- Connects a hollow 200 mm foot to the post above it, on a robot for flooded fields.
- Datum: inside of the foot's lower pole, on the axis.
- It stands on that pole, which has a 10 mm drain hole. It leaves the foot through a 46.2 mm hole at 192 mm.
- The post begins at 229.8 mm: stainless tube 50 × 2 mm, with its bore left as drawn.
- A flange with an M6 cross bolt must be able to sit with its bolt at 214.8 mm.
- Loads at the foot's underside: 660 N upward and 330 N sideways.
- Water that gets into the post must drain. Mud outside.
- 40 a year.

Run through the whole foot, a tube takes the 660 N straight from the lower pole to the post, and the thin shell only steadies it. I take 46 × 1.5 mm tube of stainless 304, which welds to both. Its open bore drains the post through the pole's hole.

The weakest section is the 6.2 mm cross hole at 214.8 mm. There 330 N × 0.216 m = 71 N m bends a section of about 1860 mm³, which gives 38 MPa.

The top end is the only turned part. A post's raw bore is not exactly 46 mm, so the last 10 mm are skimmed down a short taper to 45.7 mm, with a 0.5 mm chamfer, to slip in and line the two tubes up for welding. The whole neck is 239.8 mm long.

CAD program (CadQuery, mm):

```python
"""Ball neck."""

import cadquery as cq

THIN = 1.21
LEAD_IN = 0.5  # chamfer of the spigot's end
BALL_Z = 35
POST_FROM = 266
NECK_D = 46
NECK_WALL = 1.5
NECK_SPIGOT, NECK_LAP = 45.7, 10  # skimmed to enter the raw bore of the post
COLLAR_H = 18
CLAMP_Z = 312
POST_SETTINGS = (-30, -15, 0, 20, 40, 70)  # the foot's height settings: the flange's bolt has a hole for each, and those below POST_FROM are in the neck
INDEX_HOLE = 6.2


def turned(*points):
    """Half section of a round piece, as (diameter, z)."""
    return cq.Workplane("XZ").polyline([(d / 2, z) for d, z in points]).close()


def pins(d, points, plane="XY", length=20):
    """Round bars through a plane, to cut holes with."""
    return cq.Workplane(plane).pushPoints(points).circle(d / 2).extrude(length / 2, both=True)


NECK_L = POST_FROM + NECK_LAP - BALL_Z - THIN
INDEX_Z = [CLAMP_Z + COLLAR_H / 2 - setting for setting in POST_SETTINGS]
NECK_HOLES = [z - BALL_Z - THIN for z in INDEX_Z if z < POST_FROM]

bore, step = NECK_D - 2 * NECK_WALL, NECK_L - NECK_LAP
neck = (
    turned((bore, 0), (NECK_D, 0), (NECK_D, step), (NECK_SPIGOT, step + 2), (NECK_SPIGOT, NECK_L - LEAD_IN),
           (NECK_SPIGOT - 2 * LEAD_IN, NECK_L), (bore, NECK_L))
    .revolve(360, (0, 0, 0), (0, 1, 0))
    .cut(pins(INDEX_HOLE, [(0, z) for z in NECK_HOLES], "XZ", 2 * NECK_D))
)

result = neck
```
